An oil-soaked felt gear wipes a rack, and its axle needs a seat in a 45 mm thick plate. The felt wears, so the whole set must come out from the plate's outer side.

On the common axis: the plate has a 62 mm through bore, with three M5 threads, 12 mm deep, on a 76 mm circle on its outer face. The felt gear is 60 mm across its tips. Its axle has an M12 stud 18 mm long and a 22 mm shoulder that must sit level with the plate's inner face. The axle is hollow and takes oil at the stud's end. Oil arrives outside through an M6 fitting with a 7 mm stud. The felt presses only lightly.

Each machine has two, so 60 a year.

The felt gear passes through the 62 mm bore, so the holder can be a plug that carries it in and out. The plug is 61.9 mm in diameter and 45 mm long, which puts its end level with the plate's inner face, where the axle's shoulder seats. A 1 mm chamfer leads it in.

Outside, an 88 mm flange, 8 mm thick, takes three M5 screws. All of it is round about one axis, so it is turned from aluminium in two chuckings and the flange drilled in a jig.

The M12 thread for the axle is 22 mm deep. A 5 mm hole from the other end meets it and starts with an M6 thread for the fitting, so oil runs straight through the holder into the axle. The threads are masked for anodising.

CAD program (OpenSCAD, mm):

```openscad
// Felt holder.

$fn = 192;

eps = 0.01;

PITCH_6 = 1;
PITCH_12 = 1.75;
CLEAR_5 = 5.5;
PLATE_T = 45;
LEAD_IN = 1;
HOLDER_D = 61.9;
HOLDER_FLANGE = 88;
HOLDER_T = 8;
HOLDER_HOLES = ring(76, 3);

HOLDER_OUTSIDE = [
    [HOLDER_D - 2 * LEAD_IN, PLATE_T],
    [HOLDER_D, PLATE_T - LEAD_IN],
    [HOLDER_D, 0],
    [HOLDER_FLANGE, 0],
    [HOLDER_FLANGE, 0.5 - HOLDER_T],
    [HOLDER_FLANGE - 1, -HOLDER_T]
];
HOLDER_AXLE_THREAD = 22;
HOLDER_OIL_THREAD = 10;

function ring(diameter, count, start = 0) =
    [for (k = [0 : count - 1])
        let (t = start + 360 * k / count)
        diameter / 2 * [cos(t), sin(t)]];

function core(m, pitch) = round((m - pitch + (m < 10 ? 0.01 : -0.01)) * 10) / 10;

// A hole down from z = 0.
module bore(d, depth) {
    translate([0, 0, -depth])
        cylinder(d = d, h = depth + eps);
}

// A hole that ends in the drill's point.
module drilled(d, depth) {
    rotate_extrude()
        polygon([
            [0, eps],
            [0, -depth - d / 2 / tan(59)],
            [d / 2, -depth],
            [d / 2, eps]
        ]);
}

// A blind thread, drilled three pitches deeper.
module tapped(m, depth, pitch) {
    bore(m, depth);
    drilled(core(m, pitch), depth + 3 * pitch);
}

// Revolves a profile of [diameter, z] about z.
module turned(profile) {
    rotate_extrude()
        polygon([for (corner = profile) [corner[0] / 2, corner[1]]]);
}

difference() {
    turned(concat([[0, PLATE_T]], HOLDER_OUTSIDE, [[0, -HOLDER_T]]));

    translate([0, 0, PLATE_T])
        tapped(12, HOLDER_AXLE_THREAD, PITCH_12);

    translate([0, 0, -HOLDER_T])
        rotate([180, 0, 0]) {
            bore(core(6, PITCH_6), PLATE_T);
            bore(6, HOLDER_OIL_THREAD);
        }

    for (p = HOLDER_HOLES)
        translate(p)
            bore(CLEAR_5, HOLDER_T + eps);
}
```
